- Job: the seat on a survey robot's steel frame that holds down the foot of its camera boom.
- Datum: the middle of the bolt row, x across the robot.
- Above: the boom's foot, held by four M8 screws at x = ±24 and ±68, all in one line. The screws come from above; nobody can hold a nut below.
- Below: two upright steel plates, 8 mm thick, centred at x = ±90. Their top edges run level from 17.5 mm in front of the bolt row to 46 mm behind it, and are welded to this part.
- Load: 1.2 kN up or down in a jolt, shared by both ends of the boom's foot.
- Outdoors, under a sheet cover; it is painted with the frame.
- 30 a year.

The seat must weld to steel plates and hold threads that are reached only from above. A length of S235 flat bar does both, with sawing, drilling and tapping as the only work.

It is 12 mm thick, which gives the M8 threads one and a half diameters. Strength would allow less. With 0.6 kN at an outer screw, 18 mm from the plate's face, the bending is 11 N m. Across the tapped hole that makes about 12 MPa.

The width of 45 mm leaves 5 mm in front of the plates' edges, and the length of 200 mm leaves 6 mm beyond their outer faces. Those margins are for the fillet welds. The threads run right through, so that they can be cleaned after painting.

The part in CadQuery (millimetres):

```python
"""Boom seat."""

import cadquery as cq

BOOM_LUG_X = 90
SEAT_T = 12
SEAT_W = 45
FOOT_BOLT_XS = (-68, -24, 24, 68)

seat = (
    cq.Workplane("XY")
    .box(2 * (BOOM_LUG_X + 10), SEAT_W, SEAT_T)
    .faces(">Z")
    .workplane(origin=(0, 0, 0))
    .pushPoints([(x, 0) for x in FOOT_BOLT_XS])
    .hole(8)
)

result = seat
```
